Staff brush past the hood of this benchtop robot all day. This part is its left end, 200 a year. It is bonded to the front fascia, and the finished hood slides on from the front over the side frames.

Measure X outward from the left frame's outer face, Y rearward from the machine's middle, Z up from the bench.

- Frame: flat, from Z 540 up. Its top edge climbs from Z 592 at Y -380 to 635 at Y 183. There an opening for a motor breaks through it, from Z 614 to 676 and back to Y 305. The frame reaches Z 790 only behind Y 330. M3 threads at Y -293, -77, 140 and 357, all at Z 577.
- Fascia: its end is at X -9.15. Its outside is an arc of 2,399.5 mm radius, foremost at Y -405.5, Z 560, then a 24.5 mm corner that would level out at Z 824.5; it ends just before that, at Y -373. The joint should be flush.
- Tower cover below: top edge at Z 539.5.
- Back cover: its outer face is at Y 405, and its edge should be hidden from the side.

The hood carries only itself. It is wiped with mild detergent at 15 to 30 °C.

This is a large, shallow skin, 812 x 285 mm, at 200 a year. Thermoforming suits that, as one simple mould does it. I use 3 mm ABS, trimmed and painted.

The face lies flat on the frame. Above the frame's top edge and over the motor's opening it stands free, stiffened only by its rim, so it gives when pushed. Along the front and top it turns inward with a 16 mm outside radius, so nobody meets a sharp edge. The rim is cut off 12 mm from the outer face. There the curve is still 0.5 mm short of its full height, which is just where the fascia's surface lies, so the joint is flush. A gap of 0.15 mm is left for the glue.

At the cut the rim still leans by about 14 degrees, so the part leaves its mould freely. The lower and rear edges have no lip; a lip at the rear would catch the frame as the hood slides on. The side ends at Y 406 and hides the back cover's edge.

Four countersunk holes take the M3 screws, whose heads would otherwise stand out.

CAD program (OpenSCAD, mm):

```openscad
// Left hood side.
// Here x is measured from the machine's middle, and outward is -x: the frame's outer face is at x = -454. y and z are as in the brief.

$fn = 96;

CLEAR = 3.4;  // clearance hole for M3
HALF_W = 457;
HALF_D = 406;
HOOD_Z = 540;
HOOD_TOP = 825;
HOOD_T = 3;
HOOD_EDGE_R = 16;
HOOD_CORNER_R = 25;
CROWN_R = 2400;
CROWN_Z = 560;
FASCIA_X = 445;
HOOD_SCREWS = [for (y = [-293, -77, 140, 357]) [y, 577]];

STEPS = 24;  // facets along each arc
eps = 0.01;

function arc(centre, r, from, to) =
    [for (i = [0:STEPS])
        let (a = from + (to - from) * i / STEPS)
        centre + r * [-cos(a), sin(a)]];

// A countersunk hole along +x, from a face at the origin.
module sunk(d, clear, depth) {
    sink = 2.24 * d + 0.1;  // for ISO 10642
    rotate([0, 90, 0]) {
        translate([0, 0, -eps])
            cylinder(h = depth + 2 * eps, d = clear);
        translate([0, 0, -eps])
            cylinder(h = (sink - clear) / 2 + eps, r1 = sink / 2 + eps, r2 = clear / 2);
    }
}

// The hood seen from the side, inset from its outside: crowned front, round corner, flat top.
module hood_section(inset, low = HOOD_Z, back = HALF_D) {
    radius = CROWN_R - inset;
    top = HOOD_TOP - inset;
    crown = [CROWN_R - HALF_D, CROWN_Z];

    // The corner arc touches both the crown and the top.
    reach = CROWN_R - HOOD_CORNER_R;
    rise = HOOD_TOP - HOOD_CORNER_R - CROWN_Z;
    meet = asin(rise / reach);
    corner = crown + reach * [-cos(meet), sin(meet)];

    polygon(concat(
        arc(crown, radius, asin((low - CROWN_Z) / radius), meet),
        arc(corner, HOOD_CORNER_R - inset, meet, 90),
        [[back, top], [back, low]]
    ));
}

// All that lies within the side's outer face, or within its inner one.
module hood_side_body(inset, beyond = 0) {
    depth = 30;
    r = HOOD_EDGE_R - inset;
    // Nested sections round the edge along the front, the corner and the top.
    hull()
        for (i = [0:STEPS]) {
            a = 90 * i / STEPS;
            x = r * (1 - cos(a));
            translate([-HALF_W + inset + x, 0, 0])
                rotate([90, 0, 90])
                    linear_extrude(depth - x)
                        hood_section(inset + r * (1 - sin(a)), HOOD_Z - beyond, HALF_D + beyond);
        }
}

difference() {
    hood_side_body(0);
    hood_side_body(HOOD_T, 10);
    translate([-FASCIA_X, -500, 0])
        cube([FASCIA_X, 1000, 999]);
    for (p = HOOD_SCREWS)
        translate([-HALF_W, p[0], p[1]])
            sunk(3, CLEAR, HOOD_T);
}
```
